Three 2.4 mm motor leads at 460 V must pass a holding brake without touching its moving plates, and this duct encloses them; 12,000 are needed a year. Take the axis of the socket at its far end as datum, parallel to the shaft and 36.7 mm from it, with heights from the circuit board at its foot. The leads rise from the board about 4 mm outward of that axis, 5.7 mm apart. The socket sits at 41.4 mm; it is an oval of 15 x 7 mm with a 12.9 x 4.9 mm tail, 4 mm long. From 3.3 mm up, the duct runs in a notch 19.5 mm wide whose floor is 4.7 mm inward of the axis; the housing's wall is 8.3 mm outward. Resin 2 mm deep is poured round the foot and must cover the solder joints inside. Windings nearby may reach 150 °C. The mould can't have side slides.

The leads start wide and outward but end in a narrow socket, so the duct is a tapering funnel: 18 x 11 mm at the foot, its middle shifted 1.6 mm outward, and 15 x 7 mm at the top. The wall is 1 mm, which leaves 16 x 9 mm inside for the joints and 13 x 5 mm for the socket's tail at the other end.

The taper also serves the mould. The core draws out through the foot with at least 0.5° on every side, so two plates are enough. Two arches, 5 mm wide and 1.5 mm high, go through the long walls at the foot. They lie below the resin's 2 mm level, so it runs in over the joints and closes them.

PBT with 30 % glass, grade V0, insulates, stands the heat and doesn't feed a flame.

CAD program (FreeCAD, mm):

```python
"""Phase duct."""

import math

import FreeCAD as App
import Part
from FreeCAD import Vector

REAR_BEARING_AT = 176
WAVE_H = 2
DUCT_R = 36.7
WIDE_SOCKET = (15, 7)
DUCT_FOOT, DUCT_FOOT_R, DUCT_WALL, DUCT_ARCH = (18, 11), 38.3, 1, (5, 1.5)
LAMINATIONS, LAMINATION_T = 218, 0.35
STACK_AT, STACK_L = 36, LAMINATIONS * LAMINATION_T
STACK_END_AT = STACK_AT + STACK_L
CAP_OUTER = (19, 16.8)
RING_T = 2
RING_AT = STACK_END_AT + CAP_OUTER[1]
BRAKE_PILOT_H = 1.5
BRAKE_BACK_AT = REAR_BEARING_AT - WAVE_H - BRAKE_PILOT_H  # the wave washer sits on the brake's pilot
DUCT_L = BRAKE_BACK_AT - RING_AT - RING_T


def rounded_rectangle(width, height, radius, centre):
    """A level wire round a rectangle with rounded corners."""
    x, y = width / 2 - radius, height / 2 - radius
    d = radius * math.sqrt(0.5)
    corners = []
    for sx, sy, start, end in (
        (1, 1, (radius, 0), (0, radius)),
        (-1, 1, (0, radius), (-radius, 0)),
        (-1, -1, (-radius, 0), (0, -radius)),
        (1, -1, (0, -radius), (radius, 0)),
    ):
        middle = centre + Vector(sx * x, sy * y, 0)
        corners.append((middle + Vector(*start, 0), middle + Vector(sx * d, sy * d, 0), middle + Vector(*end, 0)))
    edges = []
    for i, corner in enumerate(corners):
        edges.append(Part.Arc(*corner).toShape())
        edges.append(Part.LineSegment(corner[2], corners[(i + 1) % 4][0]).toShape())
    return Part.Wire(edges)


def duct_body(inset):
    """The phase duct's outside, or with the wall as inset its inside: from round the three pads to the socket's section."""
    foot = rounded_rectangle(*[size - 2 * inset for size in DUCT_FOOT], 3.4 - inset, Vector(0, DUCT_FOOT_R - DUCT_R, 0))
    socket = rounded_rectangle(*[size - 2 * inset for size in WIDE_SOCKET], 3.4 - inset, Vector(0, 0, DUCT_L))
    return Part.makeLoft([foot, socket], True, True)


def duct_core():
    """The duct's inside, with two arches at its foot through which the potting runs in over the solder joints."""
    wide, high = DUCT_ARCH
    length = DUCT_FOOT[1] + 2
    y = DUCT_FOOT_R - DUCT_R - length / 2
    top = wide / 2 - high * math.tan(math.radians(10))
    profile = Part.makePolygon([
        Vector(-wide / 2, y, 0),
        Vector(wide / 2, y, 0),
        Vector(top, y, high),
        Vector(-top, y, high),
        Vector(-wide / 2, y, 0),
    ])
    arches = Part.Face(profile).extrude(Vector(0, length, 0))
    return duct_body(DUCT_WALL).fuse(arches)


duct = duct_body(0).cut(duct_core())

result = duct
Part.show(result)
```
